A clamp's linkage pushes sideways on two rollers, one each side of the head's midplane. Each needs a hard running surface in the aluminium head. We need 3,000 a year, the same piece for both sides.

Datum: the roller's axis in its top position, on the midplane. The roller is 16 mm in diameter and 6 mm wide, from 7.25 to 13.25 mm off the midplane, with 0.4 mm edge chamfers. Its axis travels 42.7 mm down from the datum. The thrust is 2.1 kN at the top, held for long periods, and small elsewhere.

The running face lies 8 mm behind the axis. The head offers a slot there, 2.37 mm wide, from 8.5 to 13.5 mm off the midplane and from 52.2 mm below the datum to 7.8 mm above it. Nearer the midplane the head is open. The slot has a front wall only at its ends, over the lowest 4.6 mm and the top 3.9 mm; between them it is open to the roller. Moving parts need the space within 7 mm of the midplane, up to 9 mm below the datum. The linkage is greased for life.

Under 2.1 kN, a 16 mm roller touching over 5.2 mm gives about 1.35 GPa of contact pressure. That calls for hardened steel, so I use O1 at 60 HRC. The shape is flat: laser cut from ground stock, hardened, then ground on both faces.

The thickness is 2.4 mm, 0.03 mm over the slot, so the strip presses in without screws. It is 60 mm long, which carries the roller past both ends of its travel.

Most of the strip is 5 mm wide, from 8.5 to 13.5 mm off the midplane, and leaves the moving parts their room. The top 12 mm widens to within 0.15 mm of the midplane. There the roller gets its full width under the holding load, and the noses of the two strips all but meet, so neither can creep out of its slot. A 3 mm radius eases the step between the widths.

The model, in OpenSCAD:

```openscad
// Track. Origin: the strip's lower end, on the midplane, 52.2 mm below the datum. Z runs through the thickness; either face can be the running face.

$fn = 96;

SHAFT_X = -19.5;
SHAFT_Z = 151;
ROOM = 8.5; // depth of the linkage room in each shell
DEEP = 13.5;
POCKET_R = 3;
OPENING = 105;
CRANK = 18;
LINK = -SHAFT_X;
OVER_CENTRE = 2;
KNEE_Z = SHAFT_Z + CRANK;
PIN_Z = KNEE_Z + LINK * sin(OVER_CENTRE);

// How far the fork has come down when the shaft has opened by this angle.
function travel(angle) =
    let (x = SHAFT_X + CRANK * sin(angle), z = SHAFT_Z + CRANK * cos(angle))
    PIN_Z - z + sqrt(LINK * LINK - x * x);

STROKE = travel(OPENING);
ROLLER_D = 16;
TRACK_T = 2.4;
TRACK_NOSE = 12;
TRACK_GAP = 0.15;
TRACK_X = ROLLER_D / 2;
GROOVE_LOW = PIN_Z - STROKE - TRACK_X - 1.5;
GROOVE_HIGH = PIN_Z + TRACK_X + 0.5;
TRACK_LOW = GROOVE_LOW;
TRACK_HIGH = GROOVE_HIGH - 0.7;

// X runs up the head, Y out from the midplane. The noses of the two tracks all but meet there, so that neither can leave its seat.
module track_outline() {
    length = TRACK_HIGH - TRACK_LOW;
    r = 0.5;
    offset(r = r) offset(delta = -r) // outer corners
        offset(r = -POCKET_R) offset(delta = POCKET_R) // inner corner
            polygon([
                [0, ROOM],
                [length - TRACK_NOSE, ROOM],
                [length - TRACK_NOSE, TRACK_GAP],
                [length, TRACK_GAP],
                [length, DEEP],
                [0, DEEP]
            ]);
}

linear_extrude(height = TRACK_T)
    track_outline();
```
